- The piece is a short strut between a tracked vehicle's chassis and the beam that carries its track wheels.
- Above: the flat underside of a 50 mm square cross tube, taken as datum. Below: the top of a beam 50 mm wide, 58 mm under the datum. Both are centred on the strut's axis.
- Load on the worst strut: 3 kN upward from the track, whose middle runs 135 mm outside the strut.
- In a turn the ground also pushes sideways with 1.8 kN, 240 mm below the datum.
- At the drive's peak the belt pulls each strut forward with 4 kN, 98 mm below the datum, and tries to twist the rearmost one.
- The chassis is a weldment; mud and water all round.
- Eight per vehicle, 80 a year.

Bending governs here, not compression. The track's offset gives 3 x 0.135 = 0.41 kN m and the sideways push 1.8 x 0.24 = 0.43 kN m. Together they are 0.84 kN m at the upper weld.

A 50 x 50 x 3 tube in S235, with a section modulus of about 7.9 cm³, carries that at about 106 MPa, and the direct load adds 5. A flat bar set fore and aft would be weak in just this direction. The belt's pull adds 4 x 0.098 = 0.39 kN m, or 49 MPa: 160 in all, against a yield of 235. Twist in the rearmost strut is still to be tested. The square tube is equally stiff both ways, and its sides are flush with the 50 mm members above and below.

Two square saw cuts, 58 mm apart, make the part. Its ends are closed by welding, so one wall has a 5 mm vent at mid-length. Left open, the vent would let water in, which would stand up to 26 mm deep below it and rust the tube from inside. So once the welds are cold, and before the chassis is washed and painted, a sealed 4.8 mm steel blind rivet closes it. The vent's 5 mm is the size of hole that this rivet needs.

The part in FreeCAD (millimetres):

```python
"""Hanger. It is drawn lying along X: x = 0 is its upper end, on the cross tube's underside, and +X points down to the beam."""

import FreeCAD as App
import Part
from FreeCAD import Vector

X = Vector(1, 0, 0)

BELT_T = 14
LUG_H = 18
WHEEL_D = 220
AXLE_Z = LUG_H + BELT_T + WHEEL_D / 2
SQUARE, DEEP = (50, 50, 3, 5), (50, 80, 4, 7)  # w, h, wall, r
FRAME_Z = 265
FRAME_UNDER = FRAME_Z - SQUARE[1] / 2
HANGER_L = FRAME_UNDER - AXLE_Z - DEEP[1] / 2


def rounded_bar(w, h, r, length):
    bar = Part.makeBox(length, w, h, Vector(0, -w / 2, -h / 2))
    return bar.makeFillet(r, [e for e in bar.Edges if abs(e.tangentAt(e.FirstParameter).dot(X)) > 0.9])


def tube(section, length, *holes):
    w, h, wall, r = section
    part = rounded_bar(w, h, r, length).cut(rounded_bar(w - 2 * wall, h - 2 * wall, r - wall, length))
    for hole in holes:
        part = part.cut(hole)
    return part


def vent(x, section=SQUARE):
    """Lets the air out of a tube that is welded shut."""
    w, h, wall, r = section
    return Part.makeCylinder(5 / 2, wall + 2, Vector(x, 0, -h / 2 - 1))


result = tube(SQUARE, HANGER_L, vent(HANGER_L / 2))  # a sealed 4.8 mm steel blind rivet closes the vent after welding
Part.show(result)
```
